A rod end's ball, 37 mm wide with a 30 mm bore and flat faces about 35 mm across, is clamped in a fork whose outer cheek stands 13.5 mm behind it, and something must fill that gap, 120 times a year. The cheek is 22 mm thick and may be bored for the part, but not right through. The part goes in through the inner cheek, whose bore is 35 mm. A hollow 30 mm pin comes through the ball and its tip, 7 mm long, needs support here; an M12 screw inside the pin needs a thread to pull on with 30 kN, reaching 24 mm past the ball's face. About 4.6 kN of the rod's load arrives through the pin's tip.

One turned piece of C45 does three jobs: it is the stop for the ball, the seat for the pin's tip and the nut for the screw. Nothing loose has to be held inside the fork during assembly.

A collar of 35 mm fills the 13.5 mm gap. Its recess, 30 wide and 8 deep, takes the pin's tip with 1 mm to spare, so the clamping force goes through the ball and not the tip. The force lands on a narrow ring, about 31 to 34 mm across after its chamfers, and 30 kN gives some 200 MPa there.

A 30 mm spigot, 17 long and 0.06 over its hole, is pressed into the cheek. The M12 thread runs through the rest of the piece, and the screw engages 16 mm of it. At the cheek the rod's share bends the spigot to less than 20 MPa.

The model, in build123d:

```python
"""Ball spacer. The ball lies on z = 0. It carries the pin's tip, and is the nut of the pin's screw."""

import math
from build123d import *

EDGE = 0.5  # lead-in on shafts and bores
TIGHT = 0.06  # a press fit's shaft is this much over its hole
SLIP = 0.03  # a sliding fit's shaft is this much under its hole
PIN_D = 30
PIN_COLLAR_D = 35
BALL_W = 37
SLOT_W = 64
UPPER_PIN_PILOT = 7
SPACER_SPIGOT_L = 17  # pressed into the outer cheek
SPACER_L = (SLOT_W - BALL_W) / 2
DOWN = (Align.CENTER, Align.CENTER, Align.MAX)


def stepped(start, *steps, inside=False, edge=EDGE, square=None):
    """Half outline (radius, z) of a shaft or bore from steps (diameter, end); each outside corner has its lead-in, but those of the square diameter."""
    way, points = -1 if inside else 1, []
    for k, (d, end) in enumerate(steps):
        rises = [way * (d - steps[n][0]) / 2 if 0 <= n < len(steps) else d for n in (k - 1, k + 1)]
        before, after = (0 if d == square else rise if rise < 0.6 else min(edge, rise / 2) for rise in rises)
        points += [(d / 2 - way * before, start), (d / 2, start + before)] if before > 0 else [(d / 2, start)]
        points += [(d / 2, end - after), (d / 2 - way * after, end)] if after > 0 else [(d / 2, end)]
        start = end
    return [point for k, point in enumerate(points) if k == 0 or math.dist(point, points[k - 1]) > 1e-6]


def half_section(outside, bore=None):
    """The sketch that is revolved about z."""
    back = bore[::-1] if bore else [(0, outside[-1][1]), (0, outside[0][1])]
    return Face(Wire.make_polygon([(r, 0, z) for r, z in outside + back]))


def sink(d, deep):
    Cylinder(d / 2, deep, align=DOWN, mode=Mode.SUBTRACT)


SPACER_END, SPACER_RECESS = SPACER_L + SPACER_SPIGOT_L, UPPER_PIN_PILOT + 1
SPACER_OUTSIDE = stepped(0, (PIN_COLLAR_D - SLIP, SPACER_L), (PIN_D + TIGHT, SPACER_END))
SPACER_BORE = stepped(0, (PIN_D, SPACER_RECESS), inside=True)[:-2] + [(PIN_D / 2, SPACER_RECESS)]

with BuildPart() as spacer:
    revolve(half_section(SPACER_OUTSIDE), Axis.Z)
    revolve(half_section(SPACER_BORE), Axis.Z, mode=Mode.SUBTRACT)
    with Locations((0, 0, SPACER_END)):
        sink(12, SPACER_END)

result = spacer.part
```
